Design the bottom half of a table-top air pump unit for a therapy glove, 30,000 a year, for indoor use and knocks of 50 g. From the centre of its underside, it meets the upper half at z = 32 mm, on a 143 × 121 mm outline with 38 mm corners and a rebate 1.1 mm into the wall and 2.2 mm high; four bosses of the upper half, for 2.9 × 9.5 mm tapping screws, end at (±49, ±38, 52.3). It carries two 62 g pumps along y at x = ±47, z = 19, in soft 30.4 mm sleeves from y = 1 to 23; ribs of the upper half press down on the sleeves at y = 6 and 18. A 7 mm air rail, 59 mm long with its stoppers, lies along x at y = 0, z = 8.2. Valves 12 mm high stand on the floor at z = 2.2, their coils between y = ±23 and ±43, under bars fixed at x = ±31, y = 37 and −33. The rear rim takes half of a 68 × 13 mm hose socket, centred on the joint, and the pumps need room air. Four feet, glued on at (±35, ±42), hold the underside 3.5 mm off the table.

At this volume the shell is one ABS injection moulding with 2.2 mm walls, and everything on it draws straight up or down, so the mould needs no slides. Even the socket's opening is only a notch in the rim.

A lip 2 mm high enters the upper half's rebate with 0.1 mm to spare. The upper bosses end high above the joint, so four hollow posts rise to meet them at 52.3 mm. A well inside each post takes the screw up to a 1.6 mm seat, which leaves 7.9 mm of thread in the boss.

Ribs at y = 6 and 18 are cut to a radius of 14.2 mm and sink 1 mm into each pump's sleeve. They end 8 mm below its axis, so it takes the upper half's ribs to keep the pump from lifting out; between the two it is held without hard contact. Two saddles carry the rail and two stops keep its stoppers in. Low kerbs leave the valve coils 0.2 mm at each end. Bosses for the bars end level with the coils' tops. Ten slots under the pumps let in air from the 3.5 mm gap that the feet leave.

The model, in FreeCAD:

```python
"""Lower shell."""

import math

import FreeCAD as App
import Part
from FreeCAD import Vector

UNIT_SIZE, UNIT_CORNER, SEAM, WALL = (143, 121), 38, 32, 2.2
BELLY, SHELL_DRAFT, SHELL_EDGE, LIP = 95, 1.5, 3.5, 2  # the walls swell on that radius toward the seam
TOP = 2 * SEAM
PANEL_THICKNESS = 1
DECK = TOP - PANEL_THICKNESS - WALL  # underside of the top
SCREW_PILOT = 2.3
SCREW_CLEAR = 3.2
BOSS_D = 6
BOSS_HEIGHT = 8.5
CASE_SCREWS = (49, 38)
BOARD_THICKNESS = 1.6
POST_D, WELL_D = 10.6, 7.4  # the posts for the case screws, and the wells in them
BOARD_TOP = DECK - BOSS_HEIGHT
SCREW_SEAT = BOARD_TOP - BOARD_THICKNESS
PUMP_X = 47
PUMP_Z = 19
MOTOR_D = 24.4
PUMP_REAR = 28
SLEEVE_WALL = 3
SLEEVE_SQUEEZE = 1
CRADLES = (6, 18)
VALVE_SIZE = (10, 20, 12)
VALVE_HEAD = 8
VALVE_PITCH, VALVE_Y, VALVE_Z = 11, 19, WALL + VALVE_SIZE[2] / 2
PORTS = [VALVE_PITCH * k for k in range(-2, 3)]  # little finger to thumb
RAIL_D = 7
RAIL_LENGTH = 56
RAIL_RESTS = (-16.5, 16.5)
RAIL_ROWS = {1: PORTS, -1: PORTS[:4]}  # behind the rail, five finger valves; before it, the vent valve, valve A, the relief valve and valve B
STOPPER_HEAD = 1.5
BAR_Y = (37, -33)
BAR_SCREWS = 31
BAR_Z = WALL + VALVE_SIZE[2]
SOCKET_LAND = (68, 13)
SOCKET_SLOT = 3.1


def post(x, y, start, end, diameter, draft=0.6):
    """A round post or hole that narrows from start to end."""
    height = abs(end - start)
    end_radius = diameter / 2 - height * math.tan(math.radians(draft))
    return Part.makeCone(diameter / 2, end_radius, height, Vector(x, y, start), Vector(0, 0, end - start))


def rib(x, y, start, end, length, width, draft=0.5):
    """A rib or slot that narrows from start to end."""
    inset = abs(end - start) * math.tan(math.radians(draft))
    wires = []
    for z, dx, dy in ((start, length / 2, width / 2), (end, length / 2 - inset, width / 2 - inset)):
        wires.append(Part.makePolygon([
            Vector(x - dx, y - dy, z),
            Vector(x + dx, y - dy, z),
            Vector(x + dx, y + dy, z),
            Vector(x - dx, y + dy, z),
            Vector(x - dx, y - dy, z),
        ]))
    return Part.makeLoft(wires, True, True)


def four(x, y):
    return [(x, y), (-x, y), (-x, -y), (x, -y)]


def rounded_box(length, width, height, radius):
    """A box centred on the z axis, with its upright edges rounded."""
    box = Part.makeBox(length, width, height, Vector(-length / 2, -width / 2, 0))
    upright = [e for e in box.Edges if e.BoundBox.ZLength > height / 2]
    return box.makeFillet(radius, upright)


def unit_outline(inset):
    return rounded_box(UNIT_SIZE[0] - 2 * inset, UNIT_SIZE[1] - 2 * inset, LIP, UNIT_CORNER - inset)


def shell_form(inset=0, height=SEAM):
    """Half of the housing from the seam up, that far inside its skin."""
    x, y = (size / 2 - UNIT_CORNER for size in UNIT_SIZE)
    belly, edge = BELLY - inset, SHELL_EDGE - inset
    belly_x = UNIT_CORNER - BELLY * math.cos(math.radians(SHELL_DRAFT))
    belly_z = -BELLY * math.sin(math.radians(SHELL_DRAFT))
    edge_z = height - edge
    edge_x = belly_x + math.sqrt((belly - edge) ** 2 - (edge_z - belly_z) ** 2)

    def on_belly(angle):
        return Vector(belly_x + belly * math.cos(angle), 0, belly_z + belly * math.sin(angle))

    def on_edge(angle):
        return Vector(edge_x + edge * math.cos(angle), 0, edge_z + edge * math.sin(angle))

    low = math.asin(-belly_z / belly)
    high = math.atan2(edge_z - belly_z, edge_x - belly_x)
    foot, shoulder, crest = on_belly(low), on_belly(high), Vector(edge_x, 0, height)
    side = Part.Face(Part.Wire([
        Part.LineSegment(Vector(0, 0, 0), foot).toShape(),
        Part.Arc(foot, on_belly((low + high) / 2), shoulder).toShape(),
        Part.Arc(shoulder, on_edge((high + math.pi / 2) / 2), crest).toShape(),
        Part.LineSegment(crest, Vector(0, 0, height)).toShape(),
        Part.LineSegment(Vector(0, 0, height), Vector(0, 0, 0)).toShape(),
    ]))

    form = Part.makeBox(2 * x, 2 * y, height, Vector(-x, -y, 0))
    pieces = []
    for angle, px, py, length in ((0, x, y, 2 * y), (90, -x, y, 2 * x), (180, -x, -y, 2 * y), (270, x, -y, 2 * x)):
        wall = side.extrude(Vector(0, -length, 0))
        corner = side.revolve(Vector(0, 0, 0), Vector(0, 0, 1), 90)
        for piece in (wall, corner):
            piece.Placement = App.Placement(Vector(px, py, 0), App.Rotation(Vector(0, 0, 1), angle))
            pieces.append(piece)
    return form.multiFuse(pieces).removeSplitter()


LOWER = App.Placement(Vector(0, 0, SEAM), App.Rotation(Vector(1, 0, 0), 180))


def seam_openings():
    """What the air socket takes out of both shells."""
    depth = SOCKET_SLOT + 1
    opening = rounded_box(SOCKET_LAND[0] + 0.3, SOCKET_LAND[1] + 0.3, 2 * depth, 4.15)
    opening.rotate(Vector(0, 0, 0), Vector(1, 0, 0), 90)
    opening.translate(Vector(0, UNIT_SIZE[1] / 2 + depth, SEAM))
    return opening


def pump_cradles(start, end):
    """Ribs that rise from start to end and sink into the pumps' sleeves."""
    cradles = []
    for side in (-1, 1):
        sleeve = Part.makeCylinder(
            MOTOR_D / 2 + SLEEVE_WALL - SLEEVE_SQUEEZE, 2 * PUMP_REAR,
            Vector(side * PUMP_X, -PUMP_REAR, PUMP_Z), Vector(0, 1, 0))
        for y in CRADLES:
            cradles.append(rib(side * PUMP_X, y, start, end, 24, 1.5).cut(sleeve))
    return cradles


coils = VALVE_Y + VALVE_HEAD / 2 + VALVE_SIZE[1] / 2
shell = shell_form().transformed(LOWER.toMatrix())
shell = shell.cut(shell_form(WALL, SEAM - WALL).transformed(LOWER.toMatrix()))

lip = unit_outline(WALL / 2 + 0.1).cut(unit_outline(WALL + 0.03))
lip.translate(Vector(0, 0, SEAM))
shell = shell.fuse(lip)

for x, y in four(*CASE_SCREWS):
    shell = shell.fuse(post(x, y, 1, BOARD_TOP, POST_D, 0.6))
    shell = shell.cut(post(x, y, 0, SCREW_SEAT, WELL_D, 0.6))
    shell = shell.cut(Part.makeCylinder(SCREW_CLEAR / 2, BOARD_TOP - SCREW_SEAT, Vector(x, y, SCREW_SEAT)))

for y in BAR_Y:
    for x in (-BAR_SCREWS, BAR_SCREWS):
        shell = shell.fuse(post(x, y, 1, BAR_Z, BOSS_D + 0.2))
        shell = shell.cut(post(x, y, BAR_Z, WALL, SCREW_PILOT + 0.05, 0.25))

shell = shell.multiFuse(pump_cradles(1, PUMP_Z - 8))

shell = shell.multiFuse([rib(x, 0, 1, VALVE_Z - 0.5, 1.3, RAIL_D + 3) for x in RAIL_RESTS])
shell = shell.cut(Part.makeCylinder(RAIL_D / 2, RAIL_LENGTH, Vector(-RAIL_LENGTH / 2, 0, VALVE_Z), Vector(1, 0, 0)))

ribs = []
for side in (-1, 1):  # stops behind the rail's stoppers
    ribs.append(rib(side * (RAIL_LENGTH / 2 + STOPPER_HEAD + 1.1), 0, 1, VALVE_Z + 1, 1.3, RAIL_D))
for side, row in RAIL_ROWS.items():  # kerbs before and behind the valves' coils
    for end in (-1, 1):
        ribs.append(rib(sum(row) / len(row), side * coils + end * (VALVE_SIZE[1] / 2 + 0.8), 1, WALL + 1.8, len(row) * VALVE_PITCH, 1.2))
shell = shell.multiFuse(ribs)

for x in (-PUMP_X, PUMP_X):  # room air
    for k in range(-2, 3):
        shell = shell.cut(Part.makeBox(1.8, 14, 2 * WALL + 1, Vector(x + 4 * k - 0.9, -12 - 7, -WALL - 0.5)))

shell = shell.cut(seam_openings())

result = shell.removeSplitter()
Part.show(result)
```
